Twenty-eight magnets of 4.5 g each turn round a motor's core at up to 4,955 rpm, and this part carries them and closes their magnetic circuit. Each pole sends 8.1 mWb per metre of length outward, half to each neighbour.

Measure down from the joint with the rotor cap. The cap is 110.4 mm across there, with a spigot 106.08 mm in diameter and 3.6 mm long. The magnets' backs stand at 52.95 mm radius from 3.6 to 28.6 mm, and a spacing ring continues below them to 31.6 mm. A fixed rim starts at 33.9 mm. The joint passes on 21.6 N m. The motor flies in rain, and 1,000 are built a year.

It is a flux path first, so it must be magnetic steel; aluminium would need a second ring. Mild steel S235 carries flux well and is cheap as tube, from which the ring is turned and parted off. Phosphate and black paint keep rust away.

The wall is 2.2 mm: 8.1/2/2.2 gives 1.84 T, close to saturation. Thinner would lose flux, thicker adds mass. Strength is no issue: magnets and ring together make about 10 MPa of hoop stress at top speed. Pressing in the cap's spigot adds more, but even a rigid spigot would make only 0.08/106 x 210,000 = 158 MPa, and S235 yields at 235 MPa.

The 106 mm bore takes the cap's spigot 0.08 mm tight, with adhesive. At 21.6 N m the joint sees about 0.4 MPa of shear. A length of 32 mm covers magnets and spacing ring and leaves 1.9 mm to the fixed rim. Small chamfers lead the parts in.

The part in CadQuery (millimetres):

```python
"""Rotor ring. The magnets' back iron. Its lower end is at z = 0, and the joint with the rotor cap at z = RING_L."""

import cadquery as cq

MOTOR_D = 110.4
LEAD_IN = 0.3
RING_L = 32
RING_BORE = 106

result = (
    cq.Workplane("XY")
    .circle(MOTOR_D / 2)
    .circle(RING_BORE / 2)
    .extrude(RING_L)
    .edges("%CIRCLE")
    .filter(lambda e: e.radius() < MOTOR_D / 2 - LEAD_IN or e.Center().z < RING_L / 2)
    .chamfer(LEAD_IN)
)
```
